Hang a stepper under a pump's deck and hold its stall sensor. Datum: the motor's axis at its front face; x forward along the shaft, y rear, z up, mm.

- Motor: NEMA 17, 42.3 square, 40 long behind the face; M3 holes 31 square, pilot 22.
- Deck underside at z = 34.5, with M4 threads above it at x = 13, y = −13.2 and 61.9.
- Belt, 9 wide at x = 11, rising toward the rear at 30° from vertical. To fit and tension it, the motor must shift 9 rearward and 3 forward.
- Sensor: a fork with a 3.2 thick foot, holes for M2.5 screws 19 apart along x, and prongs 12 × 6.3 over both, rising 11 from the foot's base. A 48 diameter disc on the rear shaft, at x = −47.25, must dip about 5 into it.

The belt pulls 31 N at a stall; the hanging parts weigh 0.4 kg. The case floor is 43 below the axis. 400 a year.

Disc and fork must agree to a millimetre or so, so one folded blank carries both motor and fork. It is 2.5 mm S355, laser cut and zinc plated, thick enough to tap M2.5 for the fork.

The motor bolts to an upright plate with a 22.3 mm hole for its pilot. Two ears, each 25 mm wide, fold forward under the deck. The 50 mm gap between them lets the belt through. Their slots allow 12 mm of shift, placed to give 9 mm rearward and 3 mm forward.

A tab folds the other way and passes 3.3 mm under the motor. The fork screws to it from below, and its prongs rise through a 12.4 × 20 mm window. With the tab's underside at z = −27, the prongs reach z = −19.2 and the disc dips 4.8 mm between them. The window is 20 mm long for the disc's sake: beside it the rim has already curved up, and clears the metal by 2.5 mm.

The model, in FreeCAD:

```python
"""Motor bracket."""

import FreeCAD as App
import Part
from FreeCAD import Vector
from math import cos, radians, sin, tan

SHEET, PLATE = 1.2, 2.5
DECK_Z = 86
CEILING_Z = DECK_Z - SHEET
CLEAR = {2.5: 2.9, 3: 3.4, 4: 4.5}
AXIS_H = 16
AXIS_Z = DECK_Z + AXIS_H
HOLDER_X = 65
HANGER_FIX = [(27, y) for y in (-43, 32)]
CENTRES, BELT_LEAN = 59.7, 30  # for a belt of 180 mm; the motor hangs toward the front
SLACK, TAKE_UP = 9, 3  # the bracket slides along the deck: back, for 8 mm of slack that lets the belt over the flange, and forward to tension it
MOTOR_X, MOTOR_Y, MOTOR_DROP = 79, -CENTRES * sin(radians(BELT_LEAN)), CENTRES * cos(radians(BELT_LEAN))
MOTOR_Z = AXIS_Z - MOTOR_DROP
MOTOR_L = 40
MOTOR_HOLES = 31
MOTOR_PILOT = 22
HANGER_W, HANGER_EAR, HANGER_REACH, HANGER_SHOULDER = 44, 25, 21, 20
TAB_W = 27
TAB_L = 62
FORK_HOLES = 19
FORK_WAY = (12.4, 20)  # the disc runs 2.5 mm clear of the strips beside this window; bend, pilot and hub scatter by 1.3 at most
HUB_X = -MOTOR_L - 1
HUB_L = 6
DISC_T = 0.5
FORK_X, TAB_Z = HUB_X - HUB_L - DISC_T / 2, -HANGER_W / 2 - 2 * PLATE
XZ = App.Rotation(Vector(1, 0, 0), 90)
YZ = App.Rotation(Vector(1, 1, 1), 120)


def outline(corners, base=Vector(0, 0, 0), rotation=App.Rotation()):
    """A face through corners (u, v) or (u, v, radius)."""
    points = [Vector(c[0], c[1], 0) for c in corners]
    arcs, ends = [], []
    for i, (c, p) in enumerate(zip(corners, points)):
        if len(c) == 2:
            arcs.append(None)
            ends.append((p, p))
            continue
        r = c[2]
        back = (points[i - 1] - p).normalize()
        ahead = (points[(i + 1) % len(points)] - p).normalize()
        half = back.getAngle(ahead) / 2
        start, end = p + back * (r / tan(half)), p + ahead * (r / tan(half))
        middle = p + (back + ahead).normalize() * (r / sin(half) - r)
        arcs.append(Part.Arc(start, middle, end).toShape())
        ends.append((start, end))
    edges = []
    for i, arc in enumerate(arcs):
        if arc:
            edges.append(arc)
        edges.append(Part.LineSegment(ends[i][1], ends[(i + 1) % len(ends)][0]).toShape())
    face = Part.Face(Part.Wire(edges))
    face.Placement = App.Placement(base, rotation)
    return face


def folded(corner, leg_u, leg_v, t):
    """The section of a square bend: its outer corner, and where its two legs end. The inside radius is t."""
    u, v = corner
    du, dv = (t if leg_u > u else -t), (t if leg_v > v else -t)
    return [(u, v, 2 * t), (leg_u, v), (leg_u, v + dv), (u + du, v + dv, t), (u + du, leg_v), (u, leg_v)]


HANGER_TOP = CEILING_Z - MOTOR_Z
HANGER_SLOTS = [(HOLDER_X + x - MOTOR_X, y - MOTOR_Y - (SLACK - TAKE_UP) / 2) for x, y in HANGER_FIX]
FORK_TAPS = [(FORK_X + side * FORK_HOLES / 2, 0, TAB_Z) for side in (-1, 1)]


def hanger_plate():
    """The motor plate between its bends, in y and z from the motor's axis."""
    half, bend = HANGER_W / 2, HANGER_TOP - 2 * PLATE
    front, gap_front, gap_rear, rear = (y + side * HANGER_EAR / 2 for _, y in HANGER_SLOTS for side in (-1, 1))
    face = outline([(-half, -half, 3), (half, -half, 3), (rear, HANGER_SHOULDER, 3), (rear, bend), (gap_rear, bend), (gap_rear, bend - 3, 2),
                    (gap_front, bend - 3, 2), (gap_front, bend), (front, bend), (front, HANGER_SHOULDER, 3)], rotation=YZ)
    plate = face.extrude(Vector(PLATE, 0, 0))
    holes = [Part.makeCylinder(MOTOR_PILOT / 2 + 0.15, PLATE + 2, Vector(-1, 0, 0), Vector(1, 0, 0))]
    for y in (-MOTOR_HOLES / 2, MOTOR_HOLES / 2):
        for z in (-MOTOR_HOLES / 2, MOTOR_HOLES / 2):
            holes.append(Part.makeCylinder(CLEAR[3] / 2, PLATE + 2, Vector(-1, y, z), Vector(1, 0, 0)))
    return plate.cut(holes)


def hanger_slot(x, y):
    r, half, z = CLEAR[4] / 2, (SLACK + TAKE_UP) / 2, HANGER_TOP - PLATE
    a, b = Vector(x + r, y - half, z), Vector(x + r, y + half, z)
    c, d = Vector(x - r, y + half, z), Vector(x - r, y - half, z)
    wire = Part.Wire([
        Part.LineSegment(a, b).toShape(),
        Part.Arc(b, Vector(x, y + half + r, z), c).toShape(),
        Part.LineSegment(c, d).toShape(),
        Part.Arc(d, Vector(x, y - half - r, z), a).toShape(),
    ])
    return Part.Face(wire).extrude(Vector(0, 0, PLATE))


def fork_window():
    u, v = FORK_WAY[0] / 2, FORK_WAY[1] / 2
    face = outline([(-u, -v, 0.5), (u, -v, 0.5), (u, v, 0.5), (-u, v, 0.5)], Vector(FORK_X, 0, TAB_Z))
    return face.extrude(Vector(0, 0, PLATE))


ear = folded((0, HANGER_TOP), HANGER_REACH, HANGER_TOP - 2.5 * PLATE, PLATE)
tab = folded((PLATE, TAB_Z), -TAB_L, TAB_Z + 2.5 * PLATE, PLATE)

bends = [outline(ear, Vector(0, y - HANGER_EAR / 2, 0), XZ).extrude(Vector(0, HANGER_EAR, 0)) for _, y in HANGER_SLOTS]
bends.append(outline(tab, Vector(0, -TAB_W / 2, 0), XZ).extrude(Vector(0, TAB_W, 0)))
bracket = hanger_plate().multiFuse(bends).removeSplitter()

cuts = [hanger_slot(x, y) for x, y in HANGER_SLOTS]
cuts.append(fork_window())
cuts += [Part.makeCylinder(1.25, PLATE, Vector(*tap)) for tap in FORK_TAPS]
bracket = bracket.cut(cuts).removeSplitter()

result = bracket
Part.show(result)
```
